The robot's front shell has a wide opening; fill it with a panel that holds the controls and sensors.

Heights are from the floor, x from the middle, in mm. The shell is 2.9 mm ABS, curved to a radius of about 850 in plan and leaning back by 3.5°. Its opening runs from x = −278 to 278 and up to 117, and is open below at 54. Lenses fill its lower corners, beyond x = 212 and below 74.

Openings needed:
- button pocket, 90 × 36, at (−150, 83), with its lower inner corner cut off;
- camera face, 82 × 19, at (0, 74), with a round scallop of 7 mm radius at each end;
- stop button pocket, 78 × 38, at (155, 81);
- two range sensors, 17.8 in diameter, at (±251, 94), square to the surface.

Two feet at x = ±75 tie its lower edge to the chassis. People press the buttons. 200 a year, indoors.

A large, gently curved skin at 200 a year is a vacuum-forming job: ABS, 2.6 mm thick after forming, with outline and windows routed afterwards.

The panel lies behind the shell, not in its opening. It follows the shell's curve and lean 3 mm further in, which is the shell's wall plus 0.1 mm of adhesive. At the sides and the top it laps the opening by 10 mm, so the bond is hidden and the shell's edge frames the panel.

It ends 0.3 mm above the shell's lower edge. Both lower corners are cut away from x = 212 outward and up to a height of 74 mm, for the lenses. Each cut-out's inner corner has a radius of 3.5 mm, because a router can't cut a sharp one and ABS tends to crack there. The lenses' corners are rounded by as much, so they still clear.

The three windows are cut to the pockets' and the camera's shapes. The sensor holes are 18 mm and drilled square to the leaning wall, so the sensors sit flat on its back.

The part in FreeCAD (millimetres):

```python
"""Front panel."""

import FreeCAD as App
import Part
from FreeCAD import Vector
from math import asin, cos, pi, radians, sin, sqrt, tan

HALF_WIDTH, HALF_LENGTH, END_R, CORNER_R = 327, 462, 850, 75
SHELL_Z = 54
DRAFT = 3.5
SHELL_WALL = 2.9
PANEL_WALL = 2.6
GLUE = 0.1
LEAN, PANEL_FACE = tan(radians(DRAFT)), SHELL_WALL + GLUE
PANEL_BACK = PANEL_FACE + PANEL_WALL
PANEL_HALF, PANEL_TOP, PANEL_LAP = 278, 117, 10
LENS_TOP = 74
LENS_X = 212
ROUTED_R = 3.5  # corners of routed openings
BUTTON_X = -150
BUTTON_Z = 83
BUTTON_POCKET = (90, 36, 7)
STOP_X = 155
STOP_Z = 81
STOP_POCKET = (78, 38, 18)
INSERT_Z = 74
INSERT_SIZE = (82, 19)
INSERT_SCALLOP = (38, 7)  # at both ends of its window, as (x, radius)
PORT_X, PORT_Z, PORT_D = 251, 94, 18


def plan(inset, z):
    """The outline from above: straight sides, arched ends and round corners."""
    radius = CORNER_R - inset
    x = HALF_WIDTH - CORNER_R
    turn = asin(x / (END_R - CORNER_R))
    y = (END_R - CORNER_R) * cos(turn) - (END_R - HALF_LENGTH)

    def corner(side, end, angle):
        return Vector(side * (x + radius * sin(angle)), end * (y + radius * cos(angle)), z)

    edges = []
    for k in (-1, 1):
        # an arched end, a corner, a straight side and the next corner
        middle = (turn + pi / 2) / 2
        edges += [
            Part.Arc(corner(-k * -1 * -1, k * -1 * -1, turn), Vector(0, k * (HALF_LENGTH - inset), z), corner(k, k, turn)).toShape(),
            Part.Arc(corner(k, k, turn), corner(k, k, middle), corner(k, k, pi / 2)).toShape(),
            Part.LineSegment(corner(k, k, pi / 2), corner(k, -k, pi / 2)).toShape(),
            Part.Arc(corner(k, -k, pi / 2), corner(k, -k, middle), corner(k, -k, turn)).toShape(),
        ]
    return Part.Wire(edges)


def wall_body(depth):
    """All that lies deeper than depth behind the shell's leaning wall."""
    return Part.makeLoft([plan(depth + (z - SHELL_Z) * LEAN, z) for z in (SHELL_Z - 20, SHELL_Z + 90)], True, True)


def on_wall(x, z, depth=0):
    """The point on the end wall at x and z, and the wall's outward normal there."""
    radius = END_R - (z - SHELL_Z) * LEAN - depth
    turn = asin(x / radius)
    origin = Vector(x, END_R - HALF_LENGTH - radius * cos(turn), z)
    return origin, Vector(sin(turn), -cos(turn), LEAN).normalize()


def routed(points, radius):
    """A cutter through the end wall, with round corners."""
    corners = [Vector(x, 0, z) for x, z in points]
    block = Part.Face(Part.makePolygon(corners + corners[:1])).extrude(Vector(0, -500, 0))
    return block.makeFillet(radius, [e for e in block.Edges if e.BoundBox.YLength > 499])


def window(x, z, size, radius=6):
    w, h = size[0] / 2, size[1] / 2
    return routed([(x - w, z - h), (x + w, z - h), (x + w, z + h), (x - w, z + h)], radius)


def button_window():
    """The buttons' pocket, with its lower inner corner cut off."""
    left, right = BUTTON_X - BUTTON_POCKET[0] / 2, BUTTON_X + BUTTON_POCKET[0] / 2
    bottom, top = BUTTON_Z - BUTTON_POCKET[1] / 2, BUTTON_Z + BUTTON_POCKET[1] / 2
    return routed([(left, bottom), (right - 15, bottom), (right, bottom + 15), (right, top), (left, top)], 7)


def insert_window():
    x, radius = INSERT_SCALLOP
    blend_r = 1
    corner = Vector(INSERT_SIZE[0] / 2 - ROUTED_R, 0, INSERT_SIZE[1] / 2 - ROUTED_R)
    scallop = Vector(x, 0, 0)

    # centre of the fillet that touches both the corner and the scallop
    across = corner - scallop
    distance = across.Length
    across.normalize()
    along = (distance**2 + (radius + blend_r) ** 2 - (ROUTED_R + blend_r) ** 2) / (2 * distance)
    aside = sqrt((radius + blend_r) ** 2 - along**2)
    blend = scallop + across * along + Vector(across.z, 0, -across.x) * aside

    top = corner + Vector(0, 0, ROUTED_R)
    corner_end = corner + (blend - corner) * (ROUTED_R / (ROUTED_R + blend_r))
    scallop_end = scallop + (blend - scallop) * (radius / (radius + blend_r))
    corner_mid = corner + (top + corner_end - corner * 2).normalize() * ROUTED_R
    blend_mid = blend + (corner_end + scallop_end - blend * 2).normalize() * blend_r

    def at(side, up, p):
        return Vector(side * p.x, 0, INSERT_Z + up * p.z)

    edges = []
    for side in (-1, 1):
        for up in (-1, 1):
            edges.append(Part.Arc(at(side, up, top), at(side, up, corner_mid), at(side, up, corner_end)).toShape())
            edges.append(Part.Arc(at(side, up, corner_end), at(side, up, blend_mid), at(side, up, scallop_end)).toShape())
        edges.append(Part.Arc(at(side, 1, scallop_end), Vector(side * (x + radius), 0, INSERT_Z), at(side, -1, scallop_end)).toShape())
    for up in (-1, 1):
        edges.append(Part.LineSegment(at(-1, up, top), at(1, up, top)).toShape())
    return Part.Face(Part.Wire(Part.sortEdges(edges)[0])).extrude(Vector(0, -500, 0))


def panel_windows():
    return [button_window(), insert_window(), window(STOP_X, STOP_Z, STOP_POCKET)]


def lens_cutouts():
    """What is routed out of both lower corners for the lenses."""
    return [window(side * (LENS_X + 50), LENS_TOP - 15, (100, 30), ROUTED_R) for side in (-1, 1)]


def ports():
    cutters = []
    for side in (-1, 1):
        origin, normal = on_wall(side * PORT_X, PORT_Z, PANEL_BACK)
        cutters.append(Part.makeCylinder(PORT_D / 2, 20, origin - normal * 10, normal))
    return cutters


half = PANEL_HALF + PANEL_LAP
bottom = SHELL_Z + 0.3
panel = Part.makeBox(2 * half, 500, PANEL_TOP + PANEL_LAP - bottom, Vector(-half, -500, bottom))
panel = panel.common(wall_body(PANEL_FACE))
panel = panel.cut(wall_body(PANEL_BACK))
for cutter in panel_windows() + lens_cutouts() + ports():
    panel = panel.cut(cutter)

result = panel
Part.show(result)
```
